- Ties together the two side plates of a push link that tilts a hammer's coupler.
- The sides are 30 mm thick, 130 mm deep and 220 mm apart inside.
- Measured along the link from its first pin: a cylinder's rod eye, 100 mm wide and 95 mm in radius, turns between the sides at 0. A cross tube of 146 mm diameter joins them at 565 mm.
- At the first pin each side is welded to a boss of its own, 146 mm in diameter. Only the pin, on which the bosses turn, runs through both.
- The link pushes with up to 475 kN and pulls with up to 325 kN, nominally shared equally; hammering shakes it sideways.
- Outdoors, with falling stones. Six a year.

The cross tube holds the sides at one end only. At the other they share only a pin, on which their bosses have play. Like the legs of a fork, they could be spread or racked by unequal loads or sideways shocks, and their bosses would tilt on the pin. A flat plate between them stops that.

Its width is the full 220 mm gap, so it also holds the sides apart towards the first pin. Along the link it is 280 mm long. Placed from 170 to 450 mm, it leaves 75 mm to the turning eye and 42 mm to the cross tube, where a welder still needs access.

The side plates can carry the whole 475 kN alone, at 475,000 / (2 × 30 × 130) = 61 MPa. Welded to them along both edges, this part strains with them and takes a share, at no more than their stress. A plain rectangle of 15 mm S355, cut from plate, is therefore enough, with no holes or bends.

CAD program (build123d, mm):

```python
"""Link web. The origin is the middle of its lower face, 310 mm along the link from the first pin;
x runs along the link, y from side to side."""

import math
from build123d import *

BASED = (Align.CENTER, Align.CENTER, Align.MIN)
LINK_Y = 110
LINK_WEB = (170, 450, 15)


def stepped(*steps, start=0):
    """Diameters that follow each other from start, each as (diameter, up to z)."""
    return [p for (d, z), (_, before) in zip(steps, [(0, start), *steps]) for p in ((d, before), (d, z))]


def drills(holes):
    """What the drills take away; a blind hole ends in the drill's point."""
    tools = []
    for hole in holes:
        core = hole.d - hole.pitch
        side = [(hole.d, 0), (hole.d, hole.depth)]
        if hole.blind:
            side = stepped((hole.d, hole.thread), (core, hole.depth)) if hole.thread else side
            side.append((0, hole.depth + core / 2 / math.tan(math.radians(hole.point / 2))))
        with BuildPart() as tool:
            with BuildSketch(Plane.XZ):
                Polygon((0, 0), *[(d / 2, z) for d, z in side], *[(0, hole.depth)] * (not hole.blind), align=None)
            revolve(axis=Axis.Z)
        tools.append(Plane(origin=hole.at, z_dir=hole.along) * tool.part)
    return tools


length = LINK_WEB[1] - LINK_WEB[0]
width = 2 * LINK_Y
thick = LINK_WEB[2]
holes = ()

with BuildPart() as piece:
    Box(length, width, thick, align=BASED)
    if holes:
        add(drills(holes), mode=Mode.SUBTRACT)

result = piece.part
```
